Needed: a support for the fixed end of a cable chain, along the front of a machine's bottom tube. 12 a year, indoor use.

Datum: X from the machine's middle, depth forward from the tube's front face, height from the tube's axis.

1. Support the chain from X 430, where another support ends, to its end at X 1,062, and cover its leads as far as about X 1,220. The chain is 56 mm wide, centred 50 mm forward, with its underside at height 32.5. It weighs 1.7 kg plus its leads.
2. Hold the chain's end with two M4 screws at X 1,053, 36 and 64 mm forward.
3. M8 bolts come through the tube at X 490 and 1,152, at axis height.
4. Leads come forward out of a tube mouth that starts at X 1,200, run below the chain, and must rise into its end just right of X 1,062.
5. A moving slide runs underneath, 24 to 76 mm forward, with its top at height 28.5. At the right end of its travel it reaches X 835, short of the chain's screws and the rising leads. Its carrier is a plate 88 mm forward, joined to it by an arm whose top is at height −26.5.

The chain is light, so the moving slide decides the section. One 2 mm sheet of S235, laser cut and folded into a channel open at the bottom, wraps round it without touching.

The top is 82 mm deep, with its upper face at 32.5 and its underside 2 mm above the slide. The front apron lies 4 mm ahead of the slide and 6 mm behind the carrier plate. It is 55 mm deep, so it ends 4 mm above the connecting arm. The apron also stiffens the free edge. The back flange takes the two M8 bolts.

A window of 57 × 36 mm beside the chain's screws lets the leads rise into it; its corners have a 6 mm radius. From X 1,192.5 the back flange is cut away, so it does not cover the mouth that the leads come from.

The piece is 793 mm long. The edges of its outline and window are broken by 0.3 mm for the sake of leads and hands.

CAD program (build123d, mm):

```python
"""Right shelf."""

from build123d import *

TUBE = 65
HALF = TUBE / 2
POST_X = 1230
SPAN = POST_X - HALF
TUBE_BOLTS = (-1176, -1104, 1152)
SHELF_BOLTS = (-1104, -368, 368, 490, 1152)
SHELF_X, SHELF_DEPTH, SHELF_APRON, SHELF_SHEET = (-1128, 430, 1223), 82, 55, 2  # in two lengths
COLUMN_X = 434
LONG_CHAIN = dict(high=29, wide=56, radius=48, pitch=37)
LONG_CHAIN_Y = -50
LONG_CHAIN_ENDS = (1062, COLUMN_X - 14)
CHAIN_SCREW, CHAIN_SCREW_IN = 9, 14
RIGHT, LEFT, BACK, FRONT, UP, DOWN = (Vector(v) for v in ((1, 0, 0), (-1, 0, 0), (0, 1, 0), (0, -1, 0), (0, 0, 1), (0, 0, -1)))
CUT = Mode.SUBTRACT
BOTH = (-1, 1)
CLEAR = {3: 3.4, 4: 4.5, 5: 5.5, 6: 6.6, 8: 9, 10: 11, 12: 13.5}
EDGE_BREAK, BRUSHED_HOLE = 0.3, 30  # pieces too large to tumble are brushed: outlines, cut-outs, open tube ends, and holes from this size on


def side(x):
    """A sketch plane in y and z; it extrudes toward the right."""
    return Plane.YZ.offset(x)


def level(z):
    return Plane.XY.offset(z)


def block(x, y, z, mode=Mode.ADD):
    with Locations((sum(x) / 2, sum(y) / 2, sum(z) / 2)):
        Box(abs(x[1] - x[0]), abs(y[1] - y[0]), abs(z[1] - z[0]), mode=mode)


def bosses(points, along, d, length, mode=Mode.ADD):
    with Locations(*[Plane(p, z_dir=along) for p in points]):
        Cylinder(d / 2, length, align=(Align.CENTER, Align.CENTER, Align.MIN), mode=mode)


def holes(points, along, d, depth):
    bosses(points, along, d, depth, CUT)


def panel(u, v, r=0, mode=Mode.ADD):
    """A rectangle between two values each way."""
    with Locations((sum(u) / 2, sum(v) / 2)):
        size = abs(u[1] - u[0]), abs(v[1] - v[0])
        RectangleRounded(*size, r, mode=mode) if r else Rectangle(*size, mode=mode)


def shaped(corners):
    """An outline through corners (u, v) or (u, v, radius)."""
    points = [c[:2] for c in corners]
    clockwise = sum(a[0] * b[1] - b[0] * a[1] for a, b in zip(points, points[1:] + points[:1])) < 0
    with BuildSketch(mode=Mode.PRIVATE) as outline:
        Polygon(*(points[::-1] if clockwise else points), align=None)
        for u, v, *radius in corners:
            if radius:
                fillet(outline.vertices().sort_by_distance((u, v, 0))[0], radius[0])
    return outline.sketch


def folded(points, t):
    """The section of a sheet with square bends of inside radius t; points run along one face, with the metal on their left."""
    ways = [(Vector(b) - Vector(a)).normalized() for a, b in zip(points, points[1:])]
    near, far = [], []
    for point, a, b in zip(points, [None, *ways], [*ways, None]):
        across = Vector(point) + sum((Vector(-w.Y, w.X) * t for w in (a, b) if w is not None), Vector())
        radii = ((), ()) if a is None or b is None else ((2 * t,), (t,)) if a.cross(b).Z > 0 else ((t,), (2 * t,))
        near.append((*point, *radii[0]))
        far.append((across.X, across.Y, *radii[1]))
    return shaped(near + far[::-1])


def break_edges(part, t, seams=()):
    """Breaks the cut edges of a sheet of thickness t, on both its faces; seams that are welded stay square."""
    rims = [edge for face in part.faces() if face.area > t * sum(e.length for e in face.edges()) / 2 for edge in face.edges()]
    chamfer([edge for edge in rims if rims.count(edge) == 1 and edge not in seams and not (edge.is_closed and 2 * edge.radius < BRUSHED_HOLE)], EDGE_BREAK)


def chain_shelf(start, end):
    """Carries the long chain in front of the bottom tube; the origin is on the tube's front face, and Y runs backward."""
    with BuildPart() as part:
        with BuildSketch(side(start)):
            add(folded([(0, -20), (0, HALF), (-SHELF_DEPTH, HALF), (-SHELF_DEPTH, HALF - SHELF_APRON)], SHELF_SHEET))
        extrude(amount=end - start)
        holes([(x, 0, 0) for x in SHELF_BOLTS], FRONT, CLEAR[8], SHELF_SHEET)
        holes([(x, -SHELF_DEPTH, 0) for x in TUBE_BOLTS[1:]], BACK, CLEAR[8], SHELF_SHEET)
    return part.part


def chain_screws(chain):
    """How far from a chain's middle its two end screws stand."""
    return chain["wide"] / 2 - CHAIN_SCREW_IN


brushed = True

with BuildPart() as part:
    add(chain_shelf(*SHELF_X[1:]))
    block((SPAN - 5, SHELF_X[2]), (-8, 0), (-HALF, HALF), CUT)
    with BuildSketch(level(HALF)):
        panel((LONG_CHAIN_ENDS[0] + 3, LONG_CHAIN_ENDS[0] + 60), (LONG_CHAIN_Y - 18, LONG_CHAIN_Y + 18), 6)
    extrude(amount=-SHELF_SHEET, mode=CUT)
    holes([(LONG_CHAIN_ENDS[0] - CHAIN_SCREW, LONG_CHAIN_Y + s * chain_screws(LONG_CHAIN), HALF) for s in BOTH], DOWN, CLEAR[4], SHELF_SHEET)
    if brushed:
        break_edges(part, SHELF_SHEET)

result = part.part
```
